- Closes the top of the connector box behind a robot's base, covers the end stop in front of it, and carries the overtravel switch.
- Datum: swivel axis and floor; x forward, z up.
- Box: side walls 394 mm apart inside; inner face of the rear wall at x = −524. Its edges are at z = 317 behind x = −455, and at 399 in front.
- Each side wall has two holes for M6 screws, put in from outside, at x = −484, z = 200 and 260. No hand reaches inside once the lid is on.
- The switch, M18, points forward at y = 0, z = 356. Its face stands at x = −448, 2.6 mm from its target.
- Its 5 mm cable goes down into the box at x = −511.
- Splashed coolant, scale. 200 a year.

The lid follows the stepped edge of the box: a low deck at the rear, an upright step, and a high deck that reaches forward to x = −388 over the end stop. The step is where the switch needs a wall, so an 18.4 mm hole there holds it without a bracket.

One blank of 3 mm DC01 gives decks, step and two side tabs. It is laser-cut, bent with 3 mm inside radius, and painted.

The tabs are 44 mm wide and hang down to z = 184, past both screws. Since nobody can hold a nut inside, they have 8.75 mm holes for self-clinching M6 nuts. They measure 393 mm over their outer faces, which leaves 0.5 mm to each side wall, 1 mm in all. Paint on the four facing surfaces takes about 0.28 mm of that, and the bends of lid and box can each be 0.3 mm out, together 0.88 mm; with only 0.1 mm a side, lids would jam. The screws draw the tabs out to the walls. Small reliefs beside each tab let it bend without tearing the deck.

The deck is 392.8 mm wide and drops in freely. A 10 mm hole takes the cable's grommet.

The part in OpenSCAD (millimetres):

```openscad
// Box lid.

$fn = 96;
eps = 0.01;

BOX_BACK = -527;
BOX_HALF = 200;
BOX_TOP = 317;
BOX_STEP = -455;
BOX_FRONT = -388;
BOX_HIGH = 399;
SHEET = 3;
SHEET_R = 3;
BOX_SCREWS = [[-484, 200], [-484, 260]];  // x, z
LID_TAB = 44;
LID_CORNER = 5;
CLINCH_D = 8.75;  // hole for an M6 self-clinching nut
SWITCH_D = 18;
SWITCH_Z = 356;
GROMMET_X = -511;
GROMMET_D = 10;
LID_PLAY = 0.5;  // from each tab to the box's wall: paint and bends take up to 0.44 of it
LID_HALF = BOX_HALF - SHEET - LID_PLAY;
LID_TAB_Z = BOX_SCREWS[0][1] - 16;
LID_RELIEF = 8;
LID_WIDTH = 2 * LID_HALF - 0.2;
LID_BACK = BOX_BACK + SHEET + 0.5;
LID_PATH = [[BOX_FRONT, BOX_HIGH], [BOX_STEP, BOX_HIGH], [BOX_STEP, BOX_TOP], [LID_BACK, BOX_TOP]];
TAB_PATH = [[LID_HALF, LID_TAB_Z], [LID_HALF, BOX_TOP], [-LID_HALF, BOX_TOP], [-LID_HALF, LID_TAB_Z]];

function unit(v) = v / norm(v);
function left(v) = [-v[1], v[0]];

// The arc that rounds a square corner p, from its side along a to its side along b.
function arc(p, a, b, r, steps = $fn / 4) =
    [for (i = [0 : steps]) let (t = 90 * i / steps) p + r * (a + b - b * cos(t) - a * sin(t))];

// A strip of sheet whose outer face follows a path of square bends, with its
// thickness to the left of the path; it is centred on the plane.
module bent(path, width) {
    last = len(path) - 1;
    dirs = [for (k = [0 : last - 1]) unit(path[k + 1] - path[k])];
    normals = [for (d = dirs) SHEET * left(d)];
    outer = [
        path[0],
        for (k = [1 : last - 1])
            let (is_left = cross(normals[k - 1], normals[k]) > 0)
            each arc(path[k], -dirs[k - 1], dirs[k], SHEET_R + (is_left ? SHEET : 0)),
        path[last]
    ];
    inner = [
        path[0] + normals[0],
        for (k = [1 : last - 1])
            let (is_left = cross(normals[k - 1], normals[k]) > 0)
            each arc(path[k] + normals[k - 1] + normals[k], -dirs[k - 1], dirs[k], SHEET_R + (is_left ? 0 : SHEET)),
        path[last] + normals[last - 1]
    ];
    linear_extrude(width, center = true)
        polygon(concat(outer, [for (i = [len(inner) - 1 : -1 : 0]) inner[i]]));
}

// Cuts through the lid's lower sheet.
module through_top() {
    translate([0, 0, BOX_TOP - SHEET - eps])
        linear_extrude(SHEET + 2 * eps)
            children();
}

// What a rounded corner at the origin loses.
module corner_waste(r) {
    difference() {
        translate([-eps, -eps]) square(r + eps);
        translate([r, r]) circle(r);
    }
}

module cover() {
    difference() {
        rotate([90, 0, 0]) bent(LID_PATH, LID_WIDTH);
        through_top()
            for (m = [0, 1]) mirror([0, m]) {
                translate([LID_BACK, -LID_WIDTH / 2]) corner_waste(LID_CORNER);
                translate([BOX_SCREWS[0][0], -LID_HALF])
                    square([LID_TAB + 2 * SHEET, 2 * LID_RELIEF], center = true);
            }
    }
}

module tabs() {
    translate([BOX_SCREWS[0][0], 0, 0])
        rotate([90, 0, 90])
            bent(TAB_PATH, LID_TAB);
}

module lid() {
    difference() {
        union() {
            cover();
            tabs();
        }
        translate([BOX_STEP - eps, 0, SWITCH_Z])
            rotate([0, 90, 0])
                cylinder(d = SWITCH_D + 0.4, h = SHEET + 2 * eps);
        through_top()
            translate([GROMMET_X, 0]) circle(d = GROMMET_D);
        // nuts, in both tabs
        for (p = BOX_SCREWS)
            translate([p[0], 0, p[1]])
                rotate([90, 0, 0])
                    cylinder(d = CLINCH_D, h = 2 * LID_HALF + 2 * eps, center = true);
    }
}

lid();
```
